- Front ring of a robot's wrist. It holds the last drive in the wrist and carries the seal round the turning tool flange.
- Datum: front face of the drive's carrier ring, 68 mm outside and 48 inside; z forward along the axis.
- The reducer's 48 mm flange stands 2 mm out of that face. Its screw heads reach z = 5 inside a 47.5 mm circle.
- Screws pass the carrier into six M3 threads in the wrist casting, on a 61 mm circle, two of them level with the axis, starting at z = −4.
- The tool flange, 40 mm across, turns between z = 13 and the tool face at z = 25. Stay behind that face.
- Lip seal: 40 × 48 × 4 mm.
- A 3 mm gauge pin enters the front, 26.5 mm above the axis.
- The joint bends with up to 16 N m. Knocks and oil mist.
- 600 a year.

Everything here is round about one axis, so I turn it from 6061-T6 bar and anodise it black against scuffs. The 48 mm bore slips over the reducer's flange, which centres the ring, and the same bore takes the seal. The seal is pressed in from behind against a lip 1.5 mm thick. The lip's 42 mm hole leaves 1 mm all round the turning flange.

The ring is 18 mm long and ends 7 mm behind the tool face. It tapers from 68 to 58 mm at the front.

Six M3 screws clamp ring and carrier together. Under 16 N m the most loaded one sees 2 × 16 / (6 × 0.0305) = 175 N, which is little for an M3. Their heads sit on floors 11 mm up, in 6.4 mm counterbores that break out through the taper. The gauge hole is reamed 4 mm deep.

CAD program (CadQuery, mm):

```python
"""Wrist nose."""

import math
import cadquery as cq

LEAD_IN = 0.5
REDUCER_6_FLANGE = 48
CLEARANCE = {3: 3.4, 4: 4.5, 5: 5.5, 6: 6.6}
NOSE, NOSE_TIP, NOSE_FROM, NOSE_CONE, NOSE_TO, NOSE_PCD = 68, 58, 45, 53, 63, 61
ZERO_6, ZERO_6_AT = 3, (0, 26.5)  # at the zero of axis 6 a gauge spans this hole in the nose and the flange's pin hole
TOOL = 40


def revolved(*profile):
    """A solid of revolution about z through points (diameter, z)."""
    return cq.Workplane("XZ").polyline([(d / 2, z) for d, z in profile]).close().revolve(360, (0, 0), (0, 1))


def drill_point(d):
    return d / 2 * math.tan(math.radians(20))


def reamed(d, depth):
    drill = round(d - 0.2, 1)
    below = [(drill, -depth), (drill, -depth - 1), (0, -depth - 1 - drill_point(drill))]
    return revolved((0, 0.2), (d, 0.2), (d, -depth), *below)


COUNTERBORE = 6
NOSE_LENGTH, NOSE_LIP = NOSE_TO - NOSE_FROM, 1.5
NOSE_PROFILE = [(REDUCER_6_FLANGE + 1, 0), (NOSE, 0), (NOSE, NOSE_CONE - NOSE_FROM + 2), (NOSE_TIP + 3, NOSE_LENGTH - 1.5), (NOSE_TIP, NOSE_LENGTH),
                (TOOL + 2, NOSE_LENGTH), (TOOL + 2, NOSE_LENGTH - NOSE_LIP), (REDUCER_6_FLANGE, NOSE_LENGTH - NOSE_LIP), (REDUCER_6_FLANGE, LEAD_IN)]

result = (
    revolved(*NOSE_PROFILE)
    # nose screws and their counterbores
    .copyWorkplane(cq.Workplane("XY", origin=(0, 0, NOSE_LENGTH)))
    .polarArray(NOSE_PCD / 2, 0, 360, 6)
    .cboreHole(CLEARANCE[3], COUNTERBORE + 0.4, NOSE_TO - NOSE_CONE - 3)
    # zero hole
    .cut(reamed(ZERO_6, 4).translate((*ZERO_6_AT, NOSE_LENGTH)))
)
```
